The robot wins by sliding a thin edge under its opponent, and this part is that edge. It also carries the robot's front on the ring, so it rubs all the time.

It lies on a 40° ramp, 49 mm wide, that begins 1.7 mm behind the working edge and ends 7.6 mm behind it, measured level. Transfer tape holds it on the ramp, and lets it be taken off again. The ramp's height will be set to suit your thickness. The edge must touch the floor along its whole width. A vertical steel face stands 9 mm behind the edge, from 6.4 mm above the floor upward, and must not be touched.

A head-on knock puts 20 N level on the edge, perhaps on only 10 mm of it. Users must be able to restore a blunt edge at the ringside without grinding. We build 200 robots a year, with one each.

The edge should be thin yet spring back, so I cut it from 0.3 mm hard-rolled 301 stainless strip and grind the long edges wet.

About 2 mm of blade overhangs the ramp. The part of a 20 N knock that bends it is 20 x sin 40° = 12.9 N. On 10 mm of width that gives 12.9 x 2/(10 x 0.3²/6) = 172 MPa, far below yield for hard 301. The very tip can still nick.

Both long edges therefore carry the same 20° bevel, and a blunt blade is turned round. The bevels are on one face, which goes downward. The upper face is then a single 40° ramp; bevels on top would start it at 60°.

The blade is 49 mm wide, like the ramp, and 11 mm deep. Its rear edge then lies 8.4 mm back, 0.6 mm clear of the steel face. At 12 mm it would touch.

The model, in FreeCAD:

```python
"""Blade. Ground along both long edges, so that it can be turned round. The working edge is the x axis; the bevels are on +z."""

from math import radians, tan

import FreeCAD as App
import Part
from FreeCAD import Vector

WIDTH = 49
BLADE_W = 11
BLADE_T = 0.3
BEVEL = 20

land = BLADE_T / tan(radians(BEVEL))
x0 = -WIDTH / 2
profile = Part.makePolygon([
    Vector(x0, 0, 0),
    Vector(x0, BLADE_W, 0),
    Vector(x0, BLADE_W - land, BLADE_T),
    Vector(x0, land, BLADE_T),
    Vector(x0, 0, 0),
])
blade = Part.Face(profile).extrude(Vector(WIDTH, 0, 0))

result = blade
Part.show(result)
```
